The floor of a drone's electronics pod. Positions in mm, x aft and y right from the frame's centre.

- Lies on the frame's rails; M5 threads at (-260, ±109) and (-189, ±180).
- Pod cover above: rim corners (-171, ±205), (-272, ±205), (-331, ±160), (-345, ±55). M4 fixings at (-316, ±135) and (-211, ±154). A 6 mm wide sponge strip seals the rim.
- Main board: M3 points at x = -251 and -185, y = ±75, its underside 8 mm above the rails.
- Flight controller's dampers: M3 studs at x = -324 and -280, y = ±60.
- Two radio units: M3 screws at x = -281 and -231, y = ±158.
- Radar hung below: M4 at (-297, ±30).
- Cable grommets for 24 mm holes: (-208, ±128), (-290, ±102).
- Pressure case: 0.1 bar of water.
- Damp, chemical spray, vibration.
- 1,000 a year.

Everything mounts on one plane, so the deck is a flat sheet with no bends. 5052-H32 resists corrosion and is soft enough for pressed-in fasteners.

At 2 mm it holds clinch nuts, whose shanks are 0.9 mm long, and the board's standoffs. Those twelve seats are reamed in a jig, because clinching needs a truer hole than the laser leaves. They are 4.27 mm, and may measure from 4.25 to 4.30 mm: M3 clinch shanks measure up to 4.22 mm, and must drop in before they are pressed. A press fit of 4.17 mm would be 0.05 mm too small for the largest. The other fourteen holes are laser-cut with the outline: 5.5 mm for the frame, 4.5 mm for cover and radar, and 24 mm for the grommets.

The edge stands 1 mm outside the cover's rim all round, so the sponge strip is supported over its whole width. The strip doesn't seal the holes inside it: fitted dry, the ten screws and the twelve clinched fasteners would let in water at 0.1 bar. So each screw is tightened on wet silicone under its head. Each clinched fastener gets a bead round its seat once it is pressed in, under the sheet at the nuts and on top at the standoffs, which end flush below; its thread is filled as the screw or stud goes in. The silicone is a neutral-cure one, since the acid that others give off corrodes the boards. Whatever is undone needs it afresh, and that includes the cover's four screws each time the pod is opened.

Edges are broken by 0.3 mm, since leads and hands pass them, and the sheet is anodised. Over about 0.066 m² the water case comes to 660 N. How far the sheet bows between its four frame screws has still to be tested.

The model, in build123d:

```python
"""Front deck. x and y count from the frame's centre, z up from the ground: the sheet lies on the rails, from z = 577 to 579."""

import math
from collections import namedtuple
from build123d import *

FRAME_X = 260
FRAME_Y = 180
RAIL_H = 60
RAIL_Z = 547
RAIL_TOP = RAIL_Z + RAIL_H / 2
LEG_PORT = 71
DECK_T = 2
DECK_TOP = RAIL_TOP + DECK_T
POD_PLAN = [(-171, 205), (-272, 205), (-331, 160), (-345, 55)]
POD_SCREWS = [(-316, -135), (-316, 135)]
POD_POSTS = [(-211, -154), (-211, 154)]
RADAR_X = 297
RADAR_SCREWS = [(0, -30), (0, 30)]
HUB_AT = (-218, 0)
HUB_SCREWS = [(x, y) for x in (-33, 33) for y in (-75, 75)]
FC_AT = (-302, 0)
FC_FEET = [(x, y) for x in (-22, 22) for y in (-60, 60)]
MODULE_AT = (-256, 158)
MODULE_SCREWS = [(-25, 0), (25, 0)]
GROMMETS = [(-208, -128), (-208, 128), (-290, -102), (-290, 102)]
GROMMET_D = 24
BOTH = (-1, 1)
Z = Vector(0, 0, 1)
CLEAR = {2.5: 2.9, 3: 3.4, 4: 4.5, 5: 5.5, 6: 6.6, 8: 9}


def tan(degrees):
    return math.tan(math.radians(degrees))


def mirrored(points):
    """Corners (x, y, ...) and their images about y = 0, in order round an outline."""
    return [*points, *[(x, -y, *more) for x, y, *more in reversed(points) if y]]


def rounded(corners):
    """A plane outline through corners (x, y) or (x, y, radius)."""
    with BuildSketch() as outline:
        with BuildLine():
            Polyline(*[c[:2] for c in corners], close=True)
        make_face()
        for x, y, radius in (c for c in corners if len(c) > 2 and c[2]):
            fillet(outline.vertices().sort_by_distance((x, y, 0))[0], radius)
    face = outline.sketch.face()
    return face if face.normal_at().Z > 0 else -face


def turned(profile, axis=Axis.Z):
    """A body of revolution about z, or x, from its half section (radius, place along the axis[, corner radius])."""
    about_z = axis == Axis.Z
    with BuildPart() as body:
        with BuildSketch(Plane.XZ if about_z else Plane.XY):
            add(rounded(profile if about_z else [(a, r, *more) for r, a, *more in profile]))
        revolve(axis=axis)
    return body.part


Drilled = namedtuple("Drilled", "at along d depth thread pitch", defaults=(0, 0))


def facing(at, along):
    """The place of a screw or drill that points along a direction."""
    return Plane(Vector(at), z_dir=-Vector(along)).location


def drills(holes):
    """What drills and taps take out: threads at their major diameter, and the drill's point."""
    cuts = []
    for hole in holes:
        r = (hole.d - hole.pitch) / 2
        thread = [(hole.d / 2, -hole.thread), (r, -hole.thread)] if hole.thread else []
        cuts.append(facing(hole.at, hole.along) * turned([(0, 1), (hole.d / 2, 1), *thread, (r, -hole.depth), (0, -hole.depth - r * tan(31))]))
    return cuts


def plate(outline, holes, low, thick):
    """A flat sheet with round holes ((x, y), diameter)."""
    with BuildPart() as part:
        with BuildSketch(Plane.XY.offset(low)):
            add(outline)
            for at, d in holes:
                with Locations(at):
                    Circle(d / 2, mode=Mode.SUBTRACT)
        extrude(amount=thick)
    return part.part


def around(centre, offsets):
    return [(centre[0] + x, centre[1] + y) for x, y in offsets]


def grown(plan, by, radius):
    """A cover's plan at its rim, with round corners, made larger by so much."""
    with BuildSketch() as outline:
        add(rounded([(x, y, radius) for x, y in mirrored(plan)]))
        offset(amount=by)
    return outline.sketch


def deck_screws(sx):
    return [(sx * x, s * y) for x, y in ((FRAME_X, FRAME_Y - LEG_PORT), (FRAME_X - LEG_PORT, FRAME_Y)) for s in BOTH]


POD_EDGE = 8
CLINCH_SEAT_D = 4.27   # reamed, 4.25 to 4.30: M3 clinch shanks of up to 4.22 drop in
MODULES = [(MODULE_AT[0], s * MODULE_AT[1]) for s in BOTH]
DECK_NUTS = [*around(FC_AT, FC_FEET), *around(MODULES[0], MODULE_SCREWS), *around(MODULES[1], MODULE_SCREWS)]
FRONT_DECK_HOLES = [*[(at, CLEAR[5]) for at in deck_screws(-1)], *[(at, CLEAR[4]) for at in (*POD_SCREWS, *POD_POSTS, *around((-RADAR_X, 0), RADAR_SCREWS))],
                    *[(at, GROMMET_D) for at in GROMMETS]]
FRONT_DECK_DRILLED = [Drilled(Vector(*at, DECK_TOP), -Z, CLINCH_SEAT_D, DECK_T + 1) for at in (*around(HUB_AT, HUB_SCREWS), *DECK_NUTS)]


def front_deck_blank():
    return plate(grown(POD_PLAN, 1, POD_EDGE), FRONT_DECK_HOLES, RAIL_TOP, DECK_T)


with BuildPart() as part:
    add(front_deck_blank())
    add(drills(FRONT_DECK_DRILLED), mode=Mode.SUBTRACT)

result = part.part
```
